Two small solenoid valves inside a robot's forearm switch air for its grippers. One part must hold them and bring the air to the outside.

Datum: centre of its seat on the forearm, x forward, y left, z up.
- The seat is a recess 21.6 × 52.6 mm with an 18 × 35 mm opening. M3 threads lie at y ±21.5.
- The valves lie side by side underneath, 8 × 33 × 15 mm each. Their outlets meet the part at (±4.5, ±5), their feeds at (±1.9, 0) and their M2 screws at (±5.2, ±13.5).
- A motor plug passes 36 mm below the seat.
- Supply one, for both valves, comes from the right to an M5 fitting. Supply two also comes from the right, to an M3 elbow on the front face, and goes to its own outlet.
- Five M5 outlets on top take fittings 7 mm across flats.
- Air at 0.4 MPa, indoors.
- 1,500 a year.

Two separate air supplies have to cross in a very small block, so the drillings decide its shape. I mill it from 6061 aluminium: a 21 × 52 × 4 mm plate that fills the recess, and a 17 × 34 × 16 mm block that hangs through the opening. With the valves it reaches 31 mm down, 5 mm above the plug.

The first supply enters from the right into a 3.5 mm gallery, 11.5 mm below the seat. Two short 1.5 mm holes from the underside join it to the valve feeds. Four 2 mm holes rise from the valves' outlets into the M5 threads on top. The gallery stops near the middle, short of the second supply's passage at y 9.5, which leads only to the fifth outlet.

The valves' gaskets decide the size of the feed holes. The valves stand 0.4 mm apart, so 2.5 mm holes would end only 0.45 mm inside their inner edges, too little to seal on, and the play of the M2 screws can take 0.2 mm of that. Holes of 1.5 mm leave 0.95 mm, or 0.75 mm after the play. A 2.5 mm gallery would overlap such small holes by only 0.1 mm; at 3.5 mm it overlaps them by 0.6 mm, and still has 1.75 mm of metal between it and the outlets' holes.

The outlets are at least 8.3 mm apart. A 7 mm hexagon is 8.1 mm over its corners, so neighbouring fittings just pass.

All holes are straight and start from an outer face, so no cross-drilling has to be plugged.

The model, in FreeCAD:

```python
"""Valve manifold. Five air outlets: four from the two valves underneath, which share the first supply, and one straight from the second."""

import math
import FreeCAD as App
import Part
from FreeCAD import Vector

AFT, LEFT, UP, DOWN = (Vector(*v) for v in ((-1, 0, 0), (0, 1, 0), (0, 0, 1), (0, 0, -1)))
PITCH = {2: 0.4, 2.5: 0.45, 3: 0.5, 4: 0.7, 5: 0.8, 6: 1, 8: 1.25, 10: 1, 16: 1.5, 27: 1.5}
CLEARANCE = {2: 2.4, 2.5: 2.9, 3: 3.4, 4: 4.5, 5: 5.5, 6: 6.6}
DRILL_POINT = 140


def ring(diameter, count, first=0):
    turns = [math.radians(first + 360 * k / count) for k in range(count)]
    return [(diameter / 2 * math.cos(t), diameter / 2 * math.sin(t)) for t in turns]


def grid(across, along, centre=(0, 0)):
    return [(centre[0] + i * across / 2, centre[1] + j * along / 2) for i, j in ((1, 1), (-1, 1), (-1, -1), (1, -1))]


def holes(kind, d, depth, way, level, spots):
    """Holes that start on the face at this level and run along way. Spots are (y, z), (x, z) or (x, y)."""
    axis = [abs(c) for c in way].index(1)
    return kind, d, depth, way, [Vector(*spot[:axis], level, *spot[axis:]) for spot in spots]


MANIFOLD_TOP = (21, 52, 4)
MANIFOLD_BLOCK = (17, 34, 16)
OUTLETS = [*grid(9, 10, (0, -1.5)), (0, 10.5)]
VALVE_PITCH = 8.4
VALVE_SCREWS = 27
VALVE_PORTS = grid(9, 10)
DIRECT_Y = 9.5
ELBOW_FITTING = (3, 8, 5.5, 12, 2.8)  # thread, body, height of the tube, reach, length of thread
GALLERY = 4.5 - MANIFOLD_BLOCK[2]
MANIFOLD_HOLES = {
    "screws": holes("drill", CLEARANCE[3], MANIFOLD_TOP[2] + 1, DOWN, MANIFOLD_TOP[2], ring(MANIFOLD_TOP[1] - 9, 2, 90)),
    "outlets": holes("tap", 5, 6.5, DOWN, MANIFOLD_TOP[2], OUTLETS),
    "direct line": holes("drill", 2, MANIFOLD_TOP[2] - GALLERY + 0.5, DOWN, MANIFOLD_TOP[2], [(0, DIRECT_Y)]),
    "valve ports": holes("drill", 2, MANIFOLD_BLOCK[2] - 3, UP, -MANIFOLD_BLOCK[2], VALVE_PORTS),
    "valve feeds": holes("drill", 1.5, 5, UP, -MANIFOLD_BLOCK[2], ring(3.8, 2)),  # small, so that the valves' gaskets have a land to seal on
    "valve screws": holes("tap", 2, 6, UP, -MANIFOLD_BLOCK[2], grid(VALVE_PITCH + 2, VALVE_SCREWS)),
    "inlet": holes("tap", 5, 4, LEFT, -MANIFOLD_BLOCK[1] / 2, [(0, GALLERY)]),
    "gallery": holes("drill", 3.5, MANIFOLD_BLOCK[1] / 2 + 1.5, LEFT, -MANIFOLD_BLOCK[1] / 2, [(0, GALLERY)]),
    "direct inlet": holes("tap", ELBOW_FITTING[0], MANIFOLD_BLOCK[0] / 2 - 0.5, AFT, MANIFOLD_BLOCK[0] / 2, [(DIRECT_Y, GALLERY)]),
}


def rounded_block(size, radius, bottom):
    """A block centred on the z axis, with its upright edges rounded."""
    length, width, height = size
    block = Part.makeBox(length, width, height, Vector(-length / 2, -width / 2, bottom))
    return block.makeFillet(radius, [e for e in block.Edges if e.BoundBox.ZLength > height / 2])


def drilled_depth(kind, d, depth):
    """How deep the drill's full diameter goes: three pitches past a thread."""
    return depth + (3 * PITCH[d] if kind == "tap" else 0)


def drill_size(kind, d):
    return d - (PITCH[d] if kind == "tap" else 0)


def cutters(kind, d, depth, way, mouths):
    """The metal that these holes take away."""
    out = []
    core, bottom = drill_size(kind, d) / 2, drilled_depth(kind, d, depth)
    point = core / math.tan(math.radians(DRILL_POINT / 2))
    for mouth in mouths:
        tool = Part.makeCylinder(core, bottom + 1, mouth - way, way)
        tool = tool.fuse(Part.makeCone(core, 0, point, mouth + way * bottom, way))
        if kind == "tap":
            tool = tool.fuse(Part.makeCylinder(d / 2, depth + 1, mouth - way, way))
        out.append(tool)
    return out


manifold = rounded_block(MANIFOLD_TOP, 3.3, 0).fuse(rounded_block(MANIFOLD_BLOCK, 2, -MANIFOLD_BLOCK[2]))
for group in MANIFOLD_HOLES.values():
    manifold = manifold.cut(cutters(*group))

result = manifold.removeSplitter()
Part.show(result)
```
